This gear drives the wheels of a 3.5 t rail cart. It sits on the driven axle, beside a bearing.

The pinion is given: 25 teeth, module 3, pressure angle 20 degrees, 32 mm wide. Its axis lies 105 mm from the axle's, held within 0.2 mm. The axle's seat is 36 mm in diameter, ground 0.04 mm over, and 32 mm long between a shoulder and a universal joint. It has a key of 10 x 8 x 28 mm.

The axle takes 205 N m in steady running and 405 N m at peak, in both directions, at about 42 rpm. The pair runs open inside a frame, brushed with grease, in a shop with grinding dust. One per cart makes 20 a year.

A centre distance of 105 mm at module 3 needs 70 teeth in all, so with the pinion's 25 this gear has 45. Its pitch diameter is 135 mm and its blank 141 mm.

At peak torque the teeth carry 405 N m / 67.5 mm = 6 kN. Over the full 32 mm width that is about 155 MPa at the root by the Lewis formula. Bending is not the problem; wear from dust in open grease is. That calls for hard flanks, so the gear is 16MnCr5, hobbed, case hardened and ground.

The tooth thickness is reduced by 0.2 mm. With the same on the pinion there is 0.4 mm of backlash, and an axis 0.2 mm too close uses up only 0.15 mm of it.

The bore is 36 mm, pressed on the seat, with a 10 mm keyway whose corners are rounded. The body is a plain disc as wide as the seat, with no hub or lightening holes to machine.

CAD program (FreeCAD, mm):

```python
"""Axle gear."""

import math
import FreeCAD as App
import Part
from FreeCAD import Vector

SIDES = (1, -1)
KEYS = {8: (7, 4, 3.3), 10: (8, 5, 3.3), 12: (8, 5, 3.3), 14: (9, 5.5, 3.8), 18: (11, 7, 4.4)}  # DIN 6885: height, depth in shaft, in hub
KEYWAY_CORNER = 0.5
JOINT_DEEP = 40
JOINT_KEY = (8, 36)
MODULE = 3
GEAR_TEETH = 45
GEAR_W = 32
GEAR_AT = 402
GEAR_BORE = 36
BACKLASH = 0.4
CART_KEYS = {"joint": (*JOINT_KEY, GEAR_AT - JOINT_DEEP / 2), "drive": (10, 28, GEAR_AT + GEAR_W / 2), "wheel": (12, 45, 516)}


def hub_keyway(width, bore, low, high):
    keyway = Part.makeBox(bore / 2 + KEYS[width][2], width, high - low, Vector(0, -width / 2, low))
    return keyway.makeFillet(KEYWAY_CORNER, [e for e in keyway.Edges if e.BoundBox.ZLength > (high - low) / 2])


def gear_blank(teeth, bore, edge=0.5):
    blank = Part.makeCylinder(MODULE * (teeth + 2) / 2, GEAR_W).cut(Part.makeCylinder(bore / 2, GEAR_W))
    blank = blank.makeChamfer(edge, [e for e in blank.Edges if isinstance(e.Curve, Part.Circle)])
    # turn the seam into a tooth gap, so that it splits no tooth
    return blank.rotated(Vector(0, 0, 0), Vector(0, 0, 1), 180 / teeth)


teeth = GEAR_TEETH
bore = GEAR_BORE
key = CART_KEYS["drive"][0]

pitch = MODULE * teeth / 2
base, root, tip = pitch * math.cos(math.radians(20)), pitch - 1.25 * MODULE, pitch + 1.1 * MODULE
roll = lambda r: math.tan(math.acos(min(base / r, 1))) - math.acos(min(base / r, 1))
half_gap = lambda r: (math.pi * MODULE + BACKLASH) / (4 * pitch) - roll(pitch) + roll(r)
start = max(base, root)
radii = [start + (tip - start) * (k / 6) ** 1.5 for k in range(7)]
flank = lambda s, rs: [Vector(r * math.cos(half_gap(r)), s * r * math.sin(half_gap(r)), 0) for r in rs]

flanks = []
for s in SIDES:
    curve = Part.BSplineCurve()
    curve.interpolate(flank(s, radii))
    flanks.append(curve.toShape())
floor = [start, root] if start > root else [root]
bottom = Part.makePolygon(flank(1, floor) + flank(-1, floor[::-1]))
top = Part.makePolygon(flank(1, [tip]) + flank(-1, [tip]))
outline = Part.Wire([flanks[0], *top.Edges, flanks[1], *bottom.Edges])
gap = Part.Face(outline).extrude(Vector(0, 0, GEAR_W))

gaps = [gap.rotated(Vector(0, 0, 0), Vector(0, 0, 1), (180 + 360 * k) / teeth) for k in range(teeth)]
gear = gear_blank(teeth, bore).cut([*gaps, hub_keyway(key, bore, 0, GEAR_W)])

result = gear
Part.show(result)
```
